At the undriven end of a track on an underwater crawler, a toothed plastic pulley of 45.9 mm diameter and 39 mm width turns on this fixed axle, which is also moved to tension the belt. It stands between two plates 40 mm apart, each 4 mm thick with a slot 3.4 mm wide for M3 screws; the slot runs along the track, its end centres are 16 mm apart, and the axle must be able to shift by 6 mm. The belt pulls it along the slot with up to 400 N, there is no lubricant but sea water, and we need 20 a year.

The axle must slide, then stay put under 400 N. I use two M3 screws at each end. With 16 mm between the slot's end centres and 6 mm of travel, the screws stand 10 mm apart. Both lie in the slot, so they also keep the axle from turning.

That spacing sets the diameter. At 18 mm, 2.75 mm of metal is left outside each tapping hole; at 14 mm it would be 0.75. Bending is then negligible. If each of the four screws clamps with 1 kN, friction of 0.15 holds 600 N.

It is turned to 40 mm length from aluminium 6061 and drilled off centre. Hard anodising gives the pulley a wear surface. The threads are 7.5 mm deep.

The part in build123d (millimetres):

```python
"""Idler axle."""

import math
from itertools import groupby, pairwise
from typing import NamedTuple
from build123d import *

UP, DOWN = (0, 0, 1), (0, 0, -1)
FORE = (1, 0, 0)
FAR = (0, 1, 0)
SIDES = (-1, 1)
PITCH = {3: 0.5, 4: 0.7, 5: 0.8, 6: 1, 8: 1.25, 10: 1.5, 11.11: 1.27}  # 11.11 is 7/16-20 UNF
TAP_DRILL = {3: 2.5, 4: 3.3, 5: 4.2, 6: 5, 8: 6.8, 10: 8.5}
TRACK_GAP = 40
IDLER_AXLE_D = 18
IDLER_SCREWS = 10


def frame(origin, z=UP, x=None):
    """A place with its z axis along z."""
    return Location(Plane(origin, x_dir=x or (FAR if abs(Vector(z).X) > 0.99 else Vector(FORE) - Vector(z) * Vector(z).X), z_dir=z))


class Drilled(NamedTuple):
    """A hole from the point at; depth is that of its full diameter."""

    at: tuple
    along: tuple
    d: float
    depth: float
    blind: bool = False
    tap: float = 0
    thread: float = 0
    sink: float = 0
    ream: bool = False

    @property
    def mouth(self):
        return frame(self.at, -Vector(self.along))

    @property
    def point(self):
        return self.d / 2 / math.tan(math.radians(59))


def plain(d, spots, along, depth, **more):
    return [Drilled(at, along, d, depth, **more) for at in spots]


def tapped(m, spots, along, thread):
    return plain(TAP_DRILL[m], spots, along, thread + 2.5 * PITCH[m], blind=True, tap=m, thread=thread)


def both_ends(m, spots, length, thread):
    return tapped(m, [(x, y, 0) for x, y in spots], UP, thread) + tapped(m, [(x, y, length) for x, y in spots], DOWN, thread)


def section(*runs):
    """The half section of a round piece from runs of (diameter, z); a third number is the radius of an arc that ends there."""
    outer, inner = runs if len(runs) > 1 else (runs[0], [(0, runs[0][0][1]), (0, runs[0][-1][1])])
    with BuildSketch(Plane.XZ) as sketch:
        with BuildLine():
            for a, b in [*pairwise(outer), *pairwise(inner), (outer[0], inner[0][:2]), (outer[-1], inner[-1][:2])]:
                ends = (a[0] / 2, a[1]), (b[0] / 2, b[1])
                if len(b) > 2:
                    RadiusArc(*ends, -b[2])
                elif math.dist(*ends) > 1e-6:
                    Line(*ends)
        make_face()
    return sketch.sketch


def stepped(start, *steps, c=0.5, bore=False):
    """A run of (diameter, z) through steps of (diameter, end), with a chamfer c on each edge that stands out."""
    way, run, z = -1 if bore else 1, [], start
    for k, (d, end) in enumerate(steps):
        below, above = (way * (d - steps[j][0]) if 0 <= j < len(steps) else math.inf for j in (k - 1, k + 1))
        c0, c1 = (min(c, rise / 4) if rise > 0 and d else 0 for rise in (below, above))
        run += [(d - 2 * way * c0, z), (d, z + c0)] if c0 else [(d, z)]
        run += [(d, end - c1), (d - 2 * way * c1, end)] if c1 else [(d, end)]
        z = end
    return run


def groove(root, z0, z1, outside):
    revolve(section([(outside + 1, z0), (outside + 1, z1)], [(root, z0), (root, z1)]), Axis.Z, mode=Mode.SUBTRACT)


def recess(d, z0, z1):
    revolve(section([(d, z0), (d, z1)]), Axis.Z, mode=Mode.SUBTRACT)


def drill(holes):
    for _, alike in groupby(holes, key=lambda hole: hole[2:]):
        alike = list(alike)
        h = alike[0]
        mouth = h.tap or h.d
        run = [(0, -h.depth - h.point), (h.d, -h.depth)] if h.blind else [(mouth, -h.depth)]
        run += [(h.d, -h.thread), (mouth, -h.thread)] if h.blind and h.tap else []
        run += [(mouth, (mouth - h.sink) / 2), (h.sink, 0)] if h.sink else [(mouth, 0)]
        with BuildPart(mode=Mode.PRIVATE) as bit:
            revolve(section(run), Axis.Z)
        with Locations(*[hole.mouth for hole in alike]):
            add(bit.part, mode=Mode.SUBTRACT)


def turned(*runs, holes=(), grooves=(), recesses=()):
    """A round piece from its outside and its bore, with grooves, recesses in the bore and holes."""
    with BuildPart() as piece:
        revolve(section(*runs), Axis.Z)
        for ring in grooves:
            groove(*ring, max(d for d, *_ in runs[0]))
        for ring in recesses:
            recess(*ring)
        drill(holes)
    return piece.part


IDLER_SCREW_SPOTS = [(s * IDLER_SCREWS / 2, 0) for s in SIDES]
IDLER_AXLE_OUT, IDLER_AXLE_HOLES = stepped(0, (IDLER_AXLE_D, TRACK_GAP)), both_ends(3, IDLER_SCREW_SPOTS, TRACK_GAP, 7.5)

result = turned(IDLER_AXLE_OUT, holes=IDLER_AXLE_HOLES)
```
